The upper back of a stocker's control bay needs a cover that keeps hands and dust out and can be taken off from behind, with no access to the inside. Taking x from the bay's outer side and z from the floor, it lies against two upright steel posts with 6 mm walls, at x = 0 to 50 and 865 to 915; the next cover starts at x = 892, a flat sheet below ends at z = 1581, the roof is at z = 3445, and the seams between covers are 4 mm. The covers' outer faces stand 20 mm off the posts, that of the flat sheet 1.5 mm. It carries only its own weight, is wiped with alcohol, and 24 are built a year.

The seams leave 888 x 1860 mm. A flat sheet of that size would drum and would not stand 20 mm off the posts, so I fold a tray from 1.5 mm DC01, 20 mm deep on all four edges. The two long edges also get 13 mm return lips, which lie flat on the posts.

It has to come off from outside, so four M4 screws bear on the lips, 9 mm from the sides and 80 from the ends. Their heads pass through 8 mm holes in the face and end up inside the tray. Face hole and lip hole must line up, so both are drilled in one go after folding.

The tray weighs about 21 kg, roughly 50 N a screw. The long folds go over a wide die, hence their inside radius of 2.5 mm. Powder coating stands the wiping.

The bare tray would not keep dust out. The four 8 mm face holes, the 3.5 mm gaps at its corners and, between the posts, the 4 mm seam above the flat sheet all lead into the bay. So four 8 mm snap-in plugs of polyethylene close the holes, and are prised out to reach the screws. The corners are filled with polyurethane sealant after coating. A self-adhesive strip of EPDM foam, 6 mm thick and 10 wide, runs under the whole bottom edge, flush with its back, and the flat sheet's edge squeezes it to 4 mm. All three stand the wiping too.

The model, in CadQuery:

```python
"""Bay back panel.

The origin is the middle of the outer face: x runs up the cabinet, y away from the bay's outer side, z outward.
The constants count x from the cabinet's far side, so the bay's outer side is at -WIDTH.
"""

import cadquery as cq

WIDTH, HEIGHT = 2755, 3445
TUBE = 50
SHEET = 1.5
PANEL_D, SEAM, LIP = 20, 4, 13  # a panel's depth, the gap between two, its return flange
BAY_POST = -1890  # left face of the posts between control bay and stocker
PORT_SEAM = 1583
CLEARANCE = {3: 3.4, 4: 4.5, 5: 5.5, 6: 6.6, 8: 9, 10: 11, 12: 13.5}
CAP_HEAD = {3: 5.5, 4: 7, 5: 8.5, 6: 10, 8: 13, 10: 16}

GAP = SEAM / 2
LONG_R = 2.5  # inside the folds of the longest panels, which go over a wider die
PANEL_SCREW_END, PANEL_SCREW_EDGE = 80, 9

BACK_SEAM, BACK_H = BAY_POST + TUBE / 2, (HEIGHT - PORT_SEAM - GAP - SEAM) / 2
PANEL_W, PANEL_H = 2 * BACK_H + SEAM, BACK_SEAM - GAP + WIDTH
SCREW = 4


def block(x, y, z0, z1):
    """A box centred on the panel, between two heights."""
    return cq.Workplane("XY", origin=(0, 0, z0)).box(x, y, z1 - z0, centered=(True, True, False))


def tray(w, h, depth, lip, r):
    """A panel with four folded edges; lip: return flanges on the two long edges."""
    bend = r + SHEET
    inner_w, inner_h = w - 2 * SHEET, h - 2 * SHEET
    long_w, short_h = w - 2 * bend, h - 2 * bend

    # long folds, with their return flanges
    fold_x = (
        block(long_w, h, -depth, 0).edges("|X").fillet(bend)
        .cut(block(long_w, inner_h, SHEET - depth, -SHEET).edges("|X").fillet(r))
        .cut(block(long_w, h - 2 * lip, -depth, SHEET - depth))
    )

    # short folds
    fold_y = (
        block(w, short_h, -depth, 0).edges("|Y and >Z").fillet(bend)
        .cut(block(inner_w, short_h, -depth, -SHEET).edges("|Y and >Z").fillet(r))
    )
    return fold_x.union(fold_y)


# screws sit on the return flanges, reached through holes in the face
# fitted after coating: plugs in these holes, sealant in the corners, a foam strip under the bottom edge
result = (
    tray(PANEL_W, PANEL_H, PANEL_D, LIP, LONG_R)
    .faces(">Z").workplane(origin=(0, 0, 0))
    .rarray(PANEL_W - 2 * PANEL_SCREW_END, PANEL_H - 2 * PANEL_SCREW_EDGE, 2, 2)
    .cboreHole(CLEARANCE[SCREW], CAP_HEAD[SCREW] + 1, PANEL_D - SHEET)
)
```
